Thermostats and thermal fuses in a waffle maker read a removable plate, so each must be pressed on the plate's back with about 5 N and follow it by over 1 mm as it lifts. Lengths are in mm from this part's root on the tray. Two rivet holes of 3.1 lie 9 apart across the root. The sensor's axis is 36 along; its body is 16 in diameter and passes back through the tray, and its bracket has 3.1 holes at 24 and 48 along. When the plate is in, the bracket's rear face is 3.9 above the tray. A second sensor sits 23 to the side. The plate runs at up to about 215 °C, the part must earth the sensor's metal cap, and 240,000 are needed a year.

A single leaf can carry the sensor, press it and earth it. It is 301 stainless strip, 0.4 mm thick, stamped in a progressive die. At 22 mm wide it leaves 1 mm beside the neighbouring one.

The leaf is riveted at its root, climbs in a slope and runs flat under the bracket at the height of its rear face. It is bent 2.5 mm further than it sits. Over the 33.4 mm from rivet head to sensor axis that gives 3 x 193,000 x 0.117 x 2.5 / 33.4³, about 4.6 N. The soft leaf keeps pressing while the plate lifts.

A 16.5 mm hole lets the body through, and two 3.1 mm holes match the bracket's ears. At the root's rivet holes 15.8 mm of width is left, and the stress there is about 400 MPa, low for hard strip.

The part in CadQuery (millimetres):

```python
"""Sensor spring. It presses the cap of the fuse or the thermostat on the plate, and lifts the plate when the catch is drawn.

It is drawn as it sits with the plate in. The leaf is made bent 2.5 mm further from the tray at the sensor's axis, which is not drawn here."""

from math import atan2, tan
import cadquery as cq

SEAT_Z = 11.8
WELL_Z = 19.5
STRAP_RIVETS = 9
RIVET_HOLE = 3.1
STRIP_T = 0.4
STRIP_R = 2.4
STAT_D = 16
STAT_HOLES = 24
STAT_CAP = 3
STAT_EAR = 0.8
SENSOR_W = 22
SENSOR_REACH = 36
SENSOR_STEP = WELL_Z - SEAT_Z - STAT_CAP - STAT_EAR - STRIP_T / 2
SENSOR_SPRING = [(-5, STRIP_T / 2), (5, STRIP_T / 2), (18, SENSOR_STEP), (SENSOR_REACH + 16, SENSOR_STEP)]
SENSOR_HOLES = [*((0, s * STRAP_RIVETS / 2, RIVET_HOLE) for s in (1, -1)), (SENSOR_REACH, 0, STAT_D + 0.5),
                *((SENSOR_REACH + s * STAT_HOLES / 2, 0, RIVET_HOLE) for s in (1, -1))]


def strip(middle, thickness, radius, width):
    """A strip with two opposite bends, up and back to level, along a middle line in XZ."""
    (x0, z0), (x1, z1), (x2, z2), (x3, z3) = middle
    h = thickness / 2
    m = h * tan(atan2(z2 - z1, x2 - x1) / 2)  # shift of the mitred corners along x
    lower = [(x0, z0 - h), (x1 + m, z1 - h), (x2 + m, z2 - h), (x3, z3 - h)]
    upper = [(x0, z0 + h), (x1 - m, z1 + h), (x2 - m, z2 + h), (x3, z3 + h)]

    def corner(point):
        return cq.selectors.NearestToPointSelector((point[0], 0, point[1]))

    return (
        cq.Workplane("XZ")
        .polyline(lower + upper[::-1])
        .close()
        .extrude(width / 2, both=True)
        .edges(corner(upper[1]) + corner(lower[2]))
        .fillet(radius)
        .edges(corner(lower[1]) + corner(upper[2]))
        .fillet(radius + thickness)
    )


result = strip(SENSOR_SPRING, STRIP_T, STRIP_R, SENSOR_W)
for x, y, d in SENSOR_HOLES:
    result = result.cut(
        cq.Workplane("XY", origin=(x, y, -1)).circle(d / 2).extrude(WELL_Z)
    )
```
